This part holds the outer end of a fixed 10 mm axle under the side rail of a one-rider cart. Take the axle's centre line and the wheel hub's end face as datum. The axle's end reaches 29.5 mm outward from that face. Two 15 mm square tubes run fore and aft side by side, covering 0 to 30 mm outward, with their undersides 7 mm above the centre line. Timber posts further out end at the same level. M4 screws come down through rail and tubes and have 9 mm of thread to spare for this part. It carries about 190 N from the wheel, more on bumps, on a dry hall floor. We build two a year.

With the tubes only 7 mm over the axle's centre, a 10 mm bore leaves a 2 mm roof. That is acceptable because the load presses the roof straight against the tubes: 190 N over 10 × 30 mm is 0.6 MPa. The material that matters is beside and below the axle, so the block is 25 mm high with 13 mm under the bore.

I cut it from 6061 flat bar, 60 mm along the rail and 40 mm outward. The bore is reamed 30 mm deep and stays blind, so the block also stops the axle from wandering out. Its mouth is chamfered for assembly. Four M4 threads, at 20 mm fore and aft and 7.5 and 22.5 mm outward, lie under the middles of the two tubes. They stay 13 mm clear of the bore.

The model, in build123d:

```python
"""Outer axle block. Its origin is on the axle, at the face toward the hub."""

from build123d import *

T = 15  # frame tube
H = T / 2
WOOD = 30  # planed softwood
LEAD_IN = 0.3  # chamfer on seats, bushes and shaft ends
RAIL_WALL = 3
RAIL_Z = 5
TRACK_Z = RAIL_Z + RAIL_WALL
WHEEL_D = 660
AXLE_Z = TRACK_Z + WHEEL_D / 2
AXLE_D = 10
AXLE_SEAT = 30
OUTER_Z = 375
STRIP_Z = OUTER_Z - WOOD / 2 - H
OUTER_BLOCK, OUTER_BLOCK_HOLES = (60, 40, 25), 40  # along, across, high
LOW = (Align.CENTER, Align.CENTER, Align.MIN)

length, width, height = OUTER_BLOCK
top = STRIP_Z - H - AXLE_Z
with BuildPart() as block:
    with Locations((0, width / 2, top - height)):
        Box(length, width, height, align=LOW)
    with Locations(Plane.XZ):
        CounterSinkHole(AXLE_D / 2, AXLE_D / 2 + LEAD_IN, AXLE_SEAT, 90)
    with Locations((0, WOOD / 2, top)), GridLocations(OUTER_BLOCK_HOLES, T, 2, 2):
        Hole(2, height)

result = block.part
```
